At the rear of a driverless vehicle, a sunk steel pan 130 mm wide, 209 high and 35 deep holds four hand controls, and this plate carries them so that they come out together, wired, for service. They all mount in 22 mm standard holes (IEC 60947-5-1): an emergency stop with a 60 mm collar, two buttons 30 mm across, each with a 28 mm wide label reaching 30 mm below its centre, and an isolator 46 × 48 mm in front and 52 mm square behind; the others have blocks 30 mm square behind. From the pan's centre, its floor has a window 108 × 165 mm and M3 threads at ±54 and ±93.5 mm; the controls are pressed by hand, the hall is dry, and we need 100 plates a year.

A flat sheet is enough, because the pan's floor supports it all round the window: 9 mm at the sides and 20 at top and bottom. A push on a button goes into the pan and not into the M3 screws. So it is 1.5 mm DC01, laser-cut with no bends, 126 × 205 mm, with 2 mm of air to the pan's walls.

The layout puts the stop on the centre line at the top, 63 mm above the middle, where a hand finds it first. The two buttons sit 36 mm to either side and 27 up, which leaves 6 mm between their rims and the stop's collar. The isolator is 32 mm below the middle, 5 mm under the labels.

Behind the plate, the outer blocks reach 51 mm from the centre line and pass the window's 54. The control holes are 22.3 mm, and the screw holes 3.4.

The model, in CadQuery:

```python
"""Rear button plate."""

import cadquery as cq

SHELL_T = 1.5
REAR_PANEL = (345, 500.5, 130, 209, 35)
BUTTON_HOLE = 22.3  # IEC 60947-5-1
REAR_BUTTONS = {"Stop": (0, 63), "Yellow": (36, 27), "Red": (-36, 27), "Isolator": (0, -32)}
FREE = {2: 2.4, 3: 3.4, 4: 4.5, 5: 5.5, 6: 6.6, 8: 9, 10: 11}
SIDES = (-1, 1)

CORNERS = [(sx, sy) for sx in SIDES for sy in SIDES]


def panel_screws(bay):
    _, _, w, h, _ = bay
    return [(su * (w / 2 - 11), sv * (h / 2 - 11)) for su, sv in CORNERS]


bay = REAR_PANEL
spots = list(REAR_BUTTONS.values())

_, _, w, h, _ = bay
result = (
    cq.Workplane("XY")
    .rect(w - 4, h - 4)
    .extrude(SHELL_T)
    .edges("|Z")
    .fillet(2)
    .cut(cq.Workplane("XY").pushPoints(spots).circle(BUTTON_HOLE / 2).extrude(SHELL_T))
    .cut(cq.Workplane("XY").pushPoints(panel_screws(bay)).circle(FREE[3] / 2).extrude(SHELL_T))
)
```
